This moving half of a miniature crossed-roller guide (300 a year, clean-room air) straddles a rail 7.5 mm wide and 4 mm high. From the centre of the rail's seat, 1.5 mm rollers run at x ±4.1, z 2.5 with up to 12 N each, in 0.46 × 3.3 mm cages; a cap screw head, 3.8 mm across, stands at the rail's middle from z 4 to 6 and must stop the carriage 15.5 mm each way. A table with a 20.1 mm wide seat lies on top at z 8, held by M2 screws on 15 × 25 mm; a 34 × 3.6 mm friction strip and a 34 × 4 mm scale are bonded to the sides. At each end, 0.3 mm plates spanning x 4–8.75 and z 0.75–4.25 retain the cages under M1.6 screws at x ±7, z 2.5, with 1.1 mm heads; nothing may pass the table's 52 mm length.

The rollers need hard grooves, and table, strip and scale need true faces. I mill and tap 440C soft, harden it inside the legs, then grind top, sides and groove flanks.

The block is 20 × 52 × 7.5 mm, with a throat 8.9 mm wide. Its legs are 5.55 mm thick, which leaves room for threads outside the grooves. Each 90° vee has a slit at its root for the wheel and a 1 mm lead-in at both ends.

Between 1.2 mm side walls, the legs stop 1.6 mm short of each end, so the 0.3 mm plates and 1.1 mm heads stay inside the length. The recess passes the plates with 0.05 mm at its roof and side walls, so a single screw can't let them turn.

A closed slot 34.8 mm long meets the 3.8 mm screw head after 15.5 mm each way. It leaves 1.2 mm of steel above. A 4.2 mm hole through the top lets the stop screw in once the carriage is on the rail.

CAD program (FreeCAD, mm):

```python
"""Carriage. The solid's z = 0 is the underside of its legs, 0.5 mm above the rail's seat.

RACE_Z, ROOF_Z, GUIDE_TOP, CARRIAGE_Z and STOP_SLOT_TOP count from a plane 3 mm below that seat.
"""

from math import radians, sqrt, tan

import FreeCAD as App
import Part
from FreeCAD import Vector

LENGTH = 52
TRAVEL = 30
STROKE = TRAVEL + 1  # from stop to stop
EDGE = 0.2  # broken edges
SIDES = (-1, 1)
M3, M2, M1_6 = 3, 2, 1.6
CORE = {M3: 2.5, M2: 1.6, M1_6: 1.25}
CAP_HEAD_D = 3.8
RACE_Z = 5.5
ROOF_Z = 7.3
GUIDE_TOP = 11
RAIL_W = 7.5
CARRIAGE_W, CARRIAGE_H = 20, 7.5
CARRIAGE_Z = GUIDE_TOP - CARRIAGE_H
RACE_GAP = 0.7
RACE_X = (RAIL_W + RACE_GAP) / 2
THROAT_W = RAIL_W + 2 * RACE_GAP
RECESS_W, RECESS_DEPTH = 17.6, 1.6  # takes the end screws' heads
RECESS_R = 0.6
LEG_END = LENGTH / 2 - RECESS_DEPTH
END_SCREW_X = 7
END_THREAD, END_DRILLED = 3.5, 4.6
ROLLER_D = 1.5
RELIEF_W, RELIEF_DEPTH = 0.4, 1.2  # slit at the root, its depth from the roller's middle
LEAD_IN_L, LEAD_IN_ANGLE = 1, 5  # every vee opens out at both ends, so that tight rollers roll in
CAGE_STOP_R = 0.7
STOP_ACCESS_D = 4.2
STOP_SLOT_W, STOP_SLOT_TOP, STOP_SLOT_R = 4.4, 9.8, 0.8  # the stop screw's head runs in a closed slot

X, Y, Z = Vector(1, 0, 0), Vector(0, 1, 0), Vector(0, 0, 1)


def corners(across, along):
    return [(i * across / 2, j * along / 2) for i, j in ((-1, -1), (1, -1), (1, 1), (-1, 1))]


TABLE_SCREWS = corners(15, 25)
TABLE_THREAD, TABLE_DRILLED = 4.5, 5.8  # in the carriage


def edges_along(box, axis):
    """The four edges of a box that run along an axis."""
    return [e for e in box.Edges if abs(e.tangentAt(e.FirstParameter).dot(axis)) > 0.9]


def diamond(size, x, y, z):
    """A square across the y axis, standing on its corner."""
    r = size / sqrt(2)
    middle = Vector(x, y, z)
    points = [middle + X * r, middle + Z * r, middle - X * r, middle - Z * r]
    return Part.makePolygon(points + points[:1])


def raceways(z):
    """Both roller tracks, with the reliefs at their roots."""
    tracks = []
    for side in SIDES:
        x = side * RACE_X
        tracks.append(Part.Face(diamond(ROLLER_D, x, -LENGTH / 2, z)).extrude(Y * LENGTH))
        tracks.append(Part.makeBox(2 * RELIEF_DEPTH, LENGTH, RELIEF_W,
                                   Vector(x - RELIEF_DEPTH, -LENGTH / 2, z - RELIEF_W / 2)))
    return tracks


def lead_ins(z, end):
    """The four flared mouths of the roller tracks."""
    flare = 2 * LEAD_IN_L * tan(radians(LEAD_IN_ANGLE))
    mouths = []
    for side in SIDES:
        for x in (-RACE_X, RACE_X):
            outer = diamond(ROLLER_D + flare, x, side * end, z)
            inner = diamond(ROLLER_D - flare, x, side * (end - 2 * LEAD_IN_L), z)
            mouths.append(Part.makeLoft([outer, inner], True, True))
    return mouths


def stop_slot():
    r = STOP_SLOT_W / 2
    y = (STROKE + CAP_HEAD_D) / 2 - r
    height = STOP_SLOT_TOP - CARRIAGE_Z
    outline = Part.Wire([
        Part.LineSegment(Vector(r, -y, 0), Vector(r, y, 0)).toShape(),
        Part.Arc(Vector(r, y, 0), Vector(0, y + r, 0), Vector(-r, y, 0)).toShape(),
        Part.LineSegment(Vector(-r, y, 0), Vector(-r, -y, 0)).toShape(),
        Part.Arc(Vector(-r, -y, 0), Vector(0, -y - r, 0), Vector(r, -y, 0)).toShape(),
    ])
    slot = Part.Face(outline).extrude(Z * height)
    return slot.makeFillet(STOP_SLOT_R, [e for e in slot.Edges if e.CenterOfMass.z > height - 0.01])


def stop_seat():
    """The recess as seen from the end; it is square at its floor, where the cage stops lie."""
    bottom = -CAGE_STOP_R - EDGE
    seat = Part.makeBox(RECESS_W, RECESS_DEPTH, ROOF_Z - CARRIAGE_Z - bottom,
                        Vector(-RECESS_W / 2, LEG_END, bottom))
    return seat.makeFillet(CAGE_STOP_R, edges_along(seat, Y))


roof, race = ROOF_Z - CARRIAGE_Z, RACE_Z - CARRIAGE_Z

carriage = Part.makeBox(CARRIAGE_W, LENGTH, CARRIAGE_H, Vector(-CARRIAGE_W / 2, -LENGTH / 2, 0))
carriage = carriage.makeChamfer(EDGE, edges_along(carriage, Z))

carriage = carriage.cut(Part.makeBox(THROAT_W, LENGTH, roof, Vector(-THROAT_W / 2, -LENGTH / 2, 0)))
for track in raceways(race):
    carriage = carriage.cut(track)

recess = Part.makeBox(RECESS_W, LENGTH - LEG_END, roof, Vector(-RECESS_W / 2, LEG_END, 0))
recess = recess.makeFillet(RECESS_R, edges_along(recess, Z))
for cutter in (stop_seat(), recess):
    carriage = carriage.cut(cutter)
    carriage = carriage.cut(cutter.rotated(Vector(0, 0, 0), Z, 180))
carriage = carriage.removeSplitter()

for mouth in lead_ins(race, LEG_END):
    carriage = carriage.cut(mouth)

carriage = carriage.cut(stop_slot())
carriage = carriage.cut(Part.makeCylinder(STOP_ACCESS_D / 2, CARRIAGE_H))

for x, y in TABLE_SCREWS:
    top = Vector(x, y, CARRIAGE_H)
    carriage = carriage.cut(Part.makeCylinder(M2 / 2, TABLE_THREAD, top, -Z))
    carriage = carriage.cut(Part.makeCylinder(CORE[M2] / 2, TABLE_DRILLED, top, -Z))

for i in SIDES:
    for j in SIDES:
        mouth = Vector(i * END_SCREW_X, j * LEG_END, race)
        carriage = carriage.cut(Part.makeCylinder(M1_6 / 2, END_THREAD, mouth, Y * -j))
        carriage = carriage.cut(Part.makeCylinder(CORE[M1_6] / 2, END_DRILLED, mouth, Y * -j))

result = carriage.removeSplitter()
Part.show(result)
```
